The camera head tilts between two arms. On its left side it needs a pivot through which all the head's leads pass, a bundle up to 6 mm thick with a protective sleeve of 0.5 mm wall.

Datum: the seat on the head, outward positive. The head has a 10 mm hole, 8 mm deep, with an O-ring round it, and a recess 26.2 mm across. Three M2.5 threads lie on a radius of 9.8 mm. The arm's inner face is at 3.5 mm. In the arm a seal for a 12 mm shaft sits at 5.9 mm and a bearing of 12 mm bore from 8 to 13 mm; a standard 12 mm circlip must hold the arm on. A ring magnet, 12 mm bore, is glued on from 14.4 to 16.4 mm.

Allow 450 N across the bearing when the head is knocked. Wet outside, 100 a year.

Everything here is round about one axis, so the pivot is turned from 303 stainless, which cuts cleanly and gives the seal a lasting surface.

The bore is 8 mm right through, which takes the leads and their sleeve. Both its outer mouth and the shaft's end are chamfered. A spigot of 9.96 mm, 8 mm long, centres the piece in the head. Its wall is only 1 mm, but it carries little, because the flange does the work: 26 mm across, 3 mm thick, pressed on the O-ring by three countersunk screws. Their heads lie flush, so the flange turns 0.5 mm clear of the arm.

The 12 mm journal runs on through seal and bearing to 16.5 mm, just past the magnet. Its circlip groove starts at 13 mm, behind the bearing.

A 450 N knock acts 7.5 mm from the flange. The tube of 12 over 8 mm has 136 mm³: 450 x 7.5/136 = 25 MPa.

CAD program (FreeCAD, mm):

```python
"""Hollow trunnion."""

import math
import FreeCAD as App
import Part
from FreeCAD import Vector

CLEAR = {2: 2.4, 2.5: 2.9, 3: 3.4, 4: 4.5, 5: 5.5, 6: 6.6}  # ISO 273, medium
SUNK = 2.24  # head of an ISO 10642 screw, in diameters
LEAD_IN = 0.5  # chamfer on seats, spigots and shaft ends
ARM_OUT = 47.5
MAGNET_Y = 48.9
TRUNNION_D = 12
TRUNNION_FLANGE_D = 26
TRUNNION_Y = 34.5
TRUNNION_SCREW_R = 9.8
HEAD_ROOM_HALF = 26.5
Z = Vector(0, 0, 1)


def polar(r, angle):
    return r * math.cos(math.radians(angle)), r * math.sin(math.radians(angle))


def circle_of(r, count, start=0):
    return [polar(r, start + 360 * k / count) for k in range(count)]


def bore(places, d, depth):
    return [Part.makeCylinder(d / 2, depth, p - Z * depth) for p in places]


def cone(places, d, depth):
    """A countersink of 90 degrees, d across at the face."""
    return [Part.makeCone(d / 2 - depth, d / 2, depth, p - Z * depth) for p in places]


def countersunk(places, d, depth):
    return bore(places, CLEAR[d], depth) + cone(places, SUNK * d, (SUNK - 1) * d / 2)


def profile(*points):
    """Half section of a turned piece, as (radius, z)."""
    corners = [Vector(r, 0, z) for r, z in points]
    return Part.Face(Part.makePolygon(corners + corners[:1]))


def shaft_end(d, z, way, c=LEAD_IN):
    """Two points of a profile, the chamfer on a diameter d that ends at z toward way; they run from face to mantle at a low end, from mantle to face at a high one."""
    return [(d / 2 - c, z), (d / 2, z - way * c)][::-way]


def mouth(d, z, way, c=LEAD_IN):
    """The same for a bore."""
    return [(d / 2, z - way * c), (d / 2 + c, z)][::-way]


TRUNNION_SCREWS = circle_of(TRUNNION_SCREW_R, 3)
TRUNNION_SPIGOT, HOLLOW_END = TRUNNION_Y - HEAD_ROOM_HALF, MAGNET_Y + 2.1


def trunnion(end, hole):
    """z runs outward from the seat in the head."""
    r, groove = TRUNNION_D / 2, ARM_OUT - TRUNNION_Y
    return profile((hole / 2, -TRUNNION_SPIGOT), *shaft_end(9.96, -TRUNNION_SPIGOT, -1), (4.98, 0), (TRUNNION_FLANGE_D / 2, 0), (TRUNNION_FLANGE_D / 2, 3), (r, 3), (r, groove), (r - 0.25, groove),
                   (r - 0.25, groove + 1.1), (r, groove + 1.1), *shaft_end(TRUNNION_D, end - TRUNNION_Y, 1), *mouth(hole, end - TRUNNION_Y, 1))


pin = trunnion(HOLLOW_END, 8).revolve(Vector(0, 0, 0), Z, 360)
for tool in countersunk([Vector(x, y, 3) for x, y in TRUNNION_SCREWS], 2.5, 3):
    pin = pin.cut(tool)

result = pin
Part.show(result)
```
